Please design a small anchor for cable ties, used at three spots inside a robot arm where hoses and wires need holding but there is only a flat seat to screw to.

Each seat has two M3 threads 16 mm apart; take the midpoint between them as datum. The lines run outward from there, square to the line of the threads. At two spots the tie must sit 24 mm from the datum. At the third, two separate bundles are tied at 10 and 17 mm. All three spots should take the same piece, 9,000 a year.

Someone may tug a bundle with 50 N, straight away from the seat. The ties must not slide along the piece or off its end. The space is dry and closed.

All ties lie in the plane of the seat, so the piece can stay flat and needs no bend. It is cut by laser from 2 mm S355 and zinc plated.

A rounded bar, 8 × 24 mm, takes the two M3 screws. A tongue 10 mm wide runs out from its middle. It has three pairs of notches, at 10, 17 and 24 mm, so one shape covers all three spots. Each notch is 4 mm long and 2 mm deep, which keeps a tie in place. The tongue ends 3 mm beyond the last notch.

The weakest section is the first notch, where 6 mm of width is left. With 50 N at 24 mm the lever to its near edge is 16 mm, and the stress is 800 N·mm / 4 mm³ = 200 MPa. The steel yields at 355 MPa.

CAD program (OpenSCAD, mm):

```openscad
// Tie plate.

$fn = 96;

CLEARANCE = 3.4;  // M3
BRACKET_THICK = 2;
BRACKET_TONGUE = 10;
// each tie lies in a pair of notches, behind the tongue's head
TIE_NOTCH = [4, 2];
TIE_HEAD = 5;
TIE_PLATE_HOLES = [[0, 8], [0, -8]];
PLATE_TIES = [10, 17, 24];


// A rectangle with round corners, centred.
module rect(size, r) {
    offset(r = r)
        square([size[0] - 2 * r, size[1] - 2 * r], center = true);
}


// A notched tongue along x.
module tie_tongue(start, ties) {
    half = BRACKET_TONGUE / 2;
    difference() {
        translate([start, -half])
            square([ties[len(ties) - 1] + TIE_HEAD - start, BRACKET_TONGUE]);
        for (x = ties, y = [half, -half])
            translate([x, y])
                rect([TIE_NOTCH[0], 2 * TIE_NOTCH[1]], 1);
    }
}


linear_extrude(height = BRACKET_THICK)
    difference() {
        union() {
            hull()
                for (at = TIE_PLATE_HOLES)
                    translate(at)
                        circle(r = 4);
            tie_tongue(0, PLATE_TIES);
        }
        for (at = TIE_PLATE_HOLES)
            translate(at)
                circle(d = CLEARANCE);
    }
```
